The head of a robot that should look hard and unsettling; it holds a touch panel and three spikes. Sizes in mm from the column's axis and the head's lower edge. Angles round the axis count from straight ahead toward the robot's left.

- Panel: 165 × 100 × 6.5, picture 154 × 86. Glass centre 50 ahead and 126 up, sloping 47° from level.
- Retaining frame: 3 thick, 8.5 behind the glass front. Tongues 10 wide at ±45 reach 58 up the slope from panel centre; screw holes at ±45, 56 down.
- Spikes, in the centre plane, as point, lean, peg diameter and peg end below the point: 14 ahead and 291 up, 15.5° forward, 20, 114; 79 behind and 269 up, 18° back, 20, 84; 141 behind and 211 up, 46° back, 16, 70.
- Column below: octagon, 274 across corners, 4 wall, edge at -2.5, ledge at -17.5. Pockets at 22.5° and every 90° on, upper faces at -12.2; 6 wide rib at 157.5°.
- A hand may pull a spike's tip sideways with 20 N.
- Tools enter only from below. One is needed.

I cut the head like a gem. Kites rise from the column's edges, triangles fill the gaps and a low pyramid closes the top; one sloping plane then slices off the front for the panel. The wall stays 4 thick because the inside repeats the same facets. Sintered PA12, printed open end down, needs no tool for such a shape.

The window is 156 × 88, showing the whole picture and leaving a border for the glass to rest on. A rim centres the panel with 0.3 play all round.

No driver reaches the frame's upper edge from below, so two hooks take its tongues there. Only the lower edge has screw posts, with 2.3 pilots for tapping screws.

Each spike gets a socket 0.4 wider than its peg, for glue, with 2.8 of wall round it to take the pull. The lower lip stands on the column's ledge. Four sprung barbs catch in its pockets and can be pressed back with a blade through the seam, so no fastening shows.

The model, in FreeCAD:

```python
"""Head shell.

The front is -y and the robot's left is +x. Heights count from the floor: the brief's zero, the lower edge of the head's wall, is z = 646 (HEAD_Z).
"""

import math
import FreeCAD as App
import Part
from FreeCAD import Vector

COLUMN_R = 137  # to the corners of the octagon
SHELL_WALL = 4
LOWER_TOP, SEAM_GAP, MIDDLE_LENGTH = 366, 2.5, 275
MIDDLE_Z = LOWER_TOP + SEAM_GAP
HEAD_Z = MIDDLE_Z + MIDDLE_LENGTH + SEAM_GAP
LIP_DEPTH, LIP_WALL, LIP_PLAY, LEDGE = 15, 2.5, 0.3, 4  # the lock between two sections
CATCH_W = 12
CATCH_SLIT = 1.2
BARB = 0.8
BARB_TOP = 4.8
TONGUE, TONGUE_GAP = 25, 0.8  # a catch is rooted so far above its seam
SEAM_KEY_ANGLE, SEAM_KEY_W = 157.5, 6  # a rib that lets a section on only one way round
KITE_FOOT, KITE_WAIST, KITE_TIP, APEX = 729, 779, 832, 876
CHIN = 684
FACE_SLOPE = math.degrees(math.atan2(KITE_TIP - CHIN, COLUMN_R))
WINDOW, WINDOW_DOWN = (156, 88), 78  # its centre lies so far down the face from the column's axis
SPIKES = {  # point (y, z), lean to the rear, half angle, peg's diameter, peg's end below the point
    "front": ((-14, 937), -15.5, 15.5, 20, 114),
    "middle": ((79, 915), 18, 20, 20, 84),
    "rear": ((141, 857), 46, 20, 16, 70),
}
GLUE_GAP = 0.2
SCREEN = (165, 100, 6.5)  # 7 inch panel
RETAINER_T = 3
FOAM_FITTED = 2
RETAINER_Z = SCREEN[2] + FOAM_FITTED
RETAINER_XS, RETAINER_Y, HOOK_DEPTH = (-45, 45), 56, 4  # two hooks above the screen and two screws below it
RETAINER_SCREWS = [(x, RETAINER_Y) for x in RETAINER_XS]
PILOT = 2.3
BOSS_D = 7
ORIGIN = [(0, 0)]


def polar(radius, angle):
    return radius * math.sin(math.radians(angle)), -radius * math.cos(math.radians(angle))


def around(middle, size):
    return middle - size / 2, middle + size / 2


def block(xs, ys, zs, place):
    box = Part.makeBox(abs(xs[1] - xs[0]), abs(ys[1] - ys[0]), abs(zs[1] - zs[0]), Vector(min(xs), min(ys), min(zs)))
    box.Placement = place
    return box


def rounds(spots, d, span, place):
    """Bosses or holes at the spots of a plane, between two levels."""
    cylinders = []
    for x, y in spots:
        cylinder = Part.makeCylinder(d / 2, abs(span[1] - span[0]), Vector(x, y, min(span)))
        cylinder.Placement = place
        cylinders.append(cylinder)
    return cylinders


def prism(outline, along):
    return Part.Face(Part.makePolygon(outline + [outline[0]])).extrude(along)


def turned(radius, angle, z=0):
    """A place at a radius and an angle round the column's axis, with -y pointing outward."""
    return App.Placement(Vector(*polar(radius, angle), z), App.Rotation(Vector(0, 0, 1), angle))


FLAT_R = COLUMN_R * math.cos(math.radians(22.5))
KITE_TIP_R = COLUMN_R - (COLUMN_R - FLAT_R**2 / COLUMN_R) * (KITE_TIP - KITE_FOOT) / (KITE_WAIST - KITE_FOOT)  # each kite is flat
LIP_INSET = SHELL_WALL + LIP_PLAY
CATCH_ANGLES = (22.5, 112.5, 202.5, 292.5)
FACE = App.Placement(Vector(0, 0, KITE_TIP), App.Rotation(Vector(1, 0, 0), FACE_SLOPE))
BEHIND_FACE = App.Placement(FACE.multVec(Vector(0, -WINDOW_DOWN, -SHELL_WALL)), App.Rotation(Vector(1, 0, 0), FACE_SLOPE + 180))  # its y runs down the face


def octagon(inset, zs):
    radius = (FLAT_R - inset) * COLUMN_R / FLAT_R
    return prism([Vector(*polar(radius, angle), zs[0]) for angle in range(0, 360, 45)], Vector(0, 0, zs[1] - zs[0]))


def lip(shell, z):
    """The spigot under a section's wall. It stands on the ledge of the section below, and four sprung barbs hold it down.

    Their tongues cross the seam, where a blade presses them in again.
    """
    end, out, high = z - SEAM_GAP - LIP_DEPTH, FLAT_R - LIP_INSET, LIP_PLAY + BARB
    spigot = octagon(LIP_INSET, (end, z))
    spigot = spigot.makeChamfer(0.8, [e for e in spigot.Edges if e.CenterOfMass.z < end + 0.1])
    spigot = spigot.fuse(octagon(0, (z, z + LEDGE)))
    spigot = spigot.cut(octagon(LIP_INSET + LIP_WALL, (end, z + LEDGE)))
    shell = shell.fuse(spigot).removeSplitter()
    shell = shell.cut(block(around(0, SEAM_KEY_W + 1), (-1, LIP_WALL + 1), (end, end + LIP_DEPTH - 1), turned(out, SEAM_KEY_ANGLE)))
    roots, gaps, barbs = [], [], []
    for angle in CATCH_ANGLES:
        place = turned(out, angle)
        roots.append(block(around(0, CATCH_W), (-1, LIP_WALL), (z + 1, z + TONGUE + 6), place))
        gaps.append(block(around(0, CATCH_W), (-TONGUE_GAP, 0), (z - 1, z + TONGUE), place))
        gaps.append(block(around(0, CATCH_W), (-1, LIP_WALL + 1), (end, end + 1), place))
        for side in (1, -1):
            gaps.append(block((side * CATCH_W / 2, side * (CATCH_W / 2 + CATCH_SLIT)), (-TONGUE_GAP, LIP_WALL + 1), (end, z + TONGUE), place))
        outline = [(out - 1, end + 1.5), (out, end + 1.5), (out + high, end + 4), (out + high, end + BARB_TOP), (out - 1, end + BARB_TOP)]
        barb = prism([Vector(-CATCH_W / 2, -r, level) for r, level in outline], Vector(CATCH_W, 0, 0))
        barbs.append(barb.rotated(Vector(0, 0, 0), Vector(0, 0, 1), angle))
    return shell.fuse(roots).removeSplitter().cut(gaps).fuse(barbs).removeSplitter()


def cut_above(shape, point, normal):
    """Takes away all that lies beyond a plane."""
    beyond = Part.makeBox(1000, 1000, 500, Vector(-500, -500, 0))
    beyond.Placement = App.Placement(point, App.Rotation(Vector(0, 0, 1), normal))
    return shape.cut(beyond)


def crown(inset):
    """The head as a solid, cut like a gem: kites, triangles between them, a low pyramid, and the face."""
    gem = octagon(inset, (HEAD_Z, APEX + 10))
    gem = cut_above(gem, FACE.multVec(Vector(0, 0, -inset)), FACE.Rotation.multVec(Vector(0, 0, 1)))
    for angle in range(45, 360, 45):
        foot = Vector(*polar(COLUMN_R, angle), KITE_FOOT)
        tip = Vector(*polar(KITE_TIP_R, angle), KITE_TIP)
        next_tip = Vector(*polar(KITE_TIP_R, angle + 45), KITE_TIP)
        before, after = (Vector(*polar(FLAT_R, angle + half), KITE_WAIST) for half in (-22.5, 22.5))
        for a, b, c in ((foot, after, before), (after, next_tip, tip), (tip, next_tip, Vector(0, 0, APEX))):
            normal = (b - a).cross(c - a)
            normal.normalize()
            gem = cut_above(gem, a - normal * inset, normal)
    return gem.removeSplitter()


def spike_plane(which):
    """Its origin is the spike's point, and z runs out along the spike."""
    (y, z), lean = SPIKES[which][:2]
    return App.Placement(Vector(0, y, z), App.Rotation(Vector(1, 0, 0), -lean))


cavity = crown(SHELL_WALL)
for which, (*_, peg, depth) in SPIKES.items():
    cavity = cavity.cut(rounds(ORIGIN, peg + 6, (-depth, 0), spike_plane(which)))
head = crown(0).cut(cavity)
for which, (*_, peg, depth) in SPIKES.items():
    head = head.cut(rounds(ORIGIN, peg + 2 * GLUE_GAP, (-depth - 1, 0), spike_plane(which)))
head = lip(head, HEAD_Z)
head = head.fuse(block(around(0, SCREEN[0] + 5), around(0, SCREEN[1] + 5), (-1, 4), BEHIND_FACE))  # the rim that centres the screen
head = head.fuse(rounds(RETAINER_SCREWS, BOSS_D + 1, (-1, RETAINER_Z), BEHIND_FACE))
head = head.cut(rounds(RETAINER_SCREWS, PILOT, (0, RETAINER_Z), BEHIND_FACE))
mouth, roof = HOOK_DEPTH / 2 - RETAINER_Y, RETAINER_Z + RETAINER_T
for x in RETAINER_XS:  # the retainer's tongues slide up into these hooks, where no driver would reach a screw
    head = head.fuse(block(around(x, 16), (mouth - HOOK_DEPTH - 4, mouth), (-1, roof + 3), BEHIND_FACE))
    head = head.cut(block(around(x, 10.6), (mouth - HOOK_DEPTH - 0.5, mouth), (RETAINER_Z - 0.5, roof), BEHIND_FACE))
head = head.cut(block(around(0, SCREEN[0] + 0.6), around(0, SCREEN[1] + 0.6), (0, 5), BEHIND_FACE))
head = head.cut(block(around(0, WINDOW[0]), around(0, WINDOW[1]), (-SHELL_WALL - 1, 1), BEHIND_FACE))

result = head.removeSplitter()
Part.show(result)
```
